- Holds the ball joint at one end of a car's stabilizer link. Datum: ball centre, +z toward the threaded stud.
- Ball: 20 mm, in a plastic seat with a 1.5 mm wall. The seat must be wedged tight from behind, and its straight fingers curled over the ball.
- Stud: flange 16.5 mm across; neck 11.3 mm across at z 10.4, widening toward the flange at 11.8 degrees a side. It tilts 22 degrees all round.
- The ball must not escape past the stud's side, even with the seat worn away.
- Closing plate: 25.5 mm disc, 1.52 mm thick, front face at z -8.5; its rim must seal.
- Rubber boot: bead bore 26 mm, 4.1 mm wide, starting at z 5.8.
- Link rod: 9.525 mm steel bar, square to z through the ball's centre, ending 14.75 mm from it.
- Load: 3.5 kN along the rod, either way. Road salt.
- 200,000 a year.

The escape rule decides the layout: the ball goes in from behind, and the 18.5 mm mouth passes the flange but not the ball. Beyond the mouth the bore flares at 33.8 degrees, the 22 degrees of tilt plus the neck's own 11.8, so the neck lands along a face and not on an edge.

The 23 mm bore opens 3 degrees a side toward the back and ends in a spherical ledge. Pushed forward, the seat wedges in the taper while the ledge curls its fingers. At z -8.5 a step gives the plate a 0.8 mm land. Behind it a lip about 1.5 mm thick is rolled 1.5 mm over the plate's rim.

That lip needs ductile steel, and so does cold forging, which pays at this volume: C10C, which also welds to the rod. Bare, it would rust in road salt, so housing and rod are electrocoated once welded, before the ball goes in. The boot groove, 26.6 mm across and 3.6 mm wide, would be an undercut in the die, so it is turned along with the bore. A 28 mm rim keeps the bead in.

The part in OpenSCAD (millimetres):

```openscad
// Housing.

$fn = 96;

TILT = 22;  // degrees each way
EDGE = 0.4;  // chamfer on the front rim
BALL_D = 20;
WAIST_D = 10.5;
NECK_D = 13;
NECK_Z = 14.5;
WAIST_Z = sqrt(pow(BALL_D, 2) - pow(WAIST_D, 2)) / 2;
NECK_TAPER = atan2((NECK_D - WAIST_D) / 2, NECK_Z - WAIST_Z);
NECK_OFFSET = WAIST_D / 2 * cos(NECK_TAPER) - WAIST_Z * sin(NECK_TAPER);  // of its flank from the ball's centre
HOUSING_D = 29.5;
BACK_Z = -11.5;
SHOULDER_Z = 5.8;
LIP_D = 26.5;
LIP_BORE = 22.5;
LIP_ROUND = 1.5;
STEP_Z = -8.5;  // the lip clamps the end plate on this step
COUNTERBORE_D = 25.7;
BORE_D = 23;
BORE_TAPER = 3;  // a cone, degrees a side, that wedges the seat onto the ball and runs into a spherical ledge
BORE_Z = -0.25;  // the ledge's centre lies behind the ball's, as the seat's drafted fingers thin toward their tips
GROOVE_D = 26.6;
RIM_D = 28;
RIM_Z = 9.4;
FRONT_Z = 10.4;
MOUTH_D = 18.5;  // passes the stud's flange but not its ball
FLARE = TILT + NECK_TAPER;  // the neck lies on the flared mouth at full tilt
FLARE_R = (NECK_OFFSET + FRONT_Z * sin(FLARE)) / cos(FLARE);
FLARE_Z = (MOUTH_D / 2 * cos(FLARE) - NECK_OFFSET) / sin(FLARE);
PLATE_D = 25.5;
PLATE_T = 1.52;

lip_z = STEP_Z - PLATE_T;
lip_slope = atan2(STEP_Z - BACK_Z, (HOUSING_D - LIP_D) / 2);  // of the lip's flank from the back face

// Radius of the housing's tapered bore at height z.
function bore_r(z) = (BORE_D / 2 + (BORE_Z - z) * sin(BORE_TAPER)) / cos(BORE_TAPER);

// Points of an arc about c, from angle a to angle b, both ends included.
function arc(c, r, a, b) =
    let (n = ceil(abs(b - a) / 360 * $fn))
    [for (i = [0:n]) let (t = a + (b - a) * i / n) c + r * [cos(t), sin(t)]];

module housing() {
    rotate_extrude()
        polygon(concat(
            // spherical ledge
            arc([0, BORE_Z], BORE_D / 2, acos(MOUTH_D / BORE_D), BORE_TAPER),
            [
                [bore_r(STEP_Z), STEP_Z],
                [COUNTERBORE_D / 2, STEP_Z],
                [PLATE_D / 2, lip_z],
                [LIP_BORE / 2, lip_z],
                [LIP_BORE / 2, BACK_Z]
            ],
            // rounded edge of the lip
            arc([LIP_D / 2 - LIP_ROUND * tan(lip_slope / 2), BACK_Z + LIP_ROUND],
                LIP_ROUND, -90, lip_slope - 90),
            [
                [HOUSING_D / 2, STEP_Z],
                [HOUSING_D / 2, SHOULDER_Z],
                [GROOVE_D / 2, SHOULDER_Z],
                [GROOVE_D / 2, RIM_Z],
                [RIM_D / 2, RIM_Z],
                [RIM_D / 2, FRONT_Z - EDGE],
                [RIM_D / 2 - EDGE, FRONT_Z],
                [FLARE_R, FRONT_Z],
                [MOUTH_D / 2, FLARE_Z]
            ]
        ));
}

housing();
```
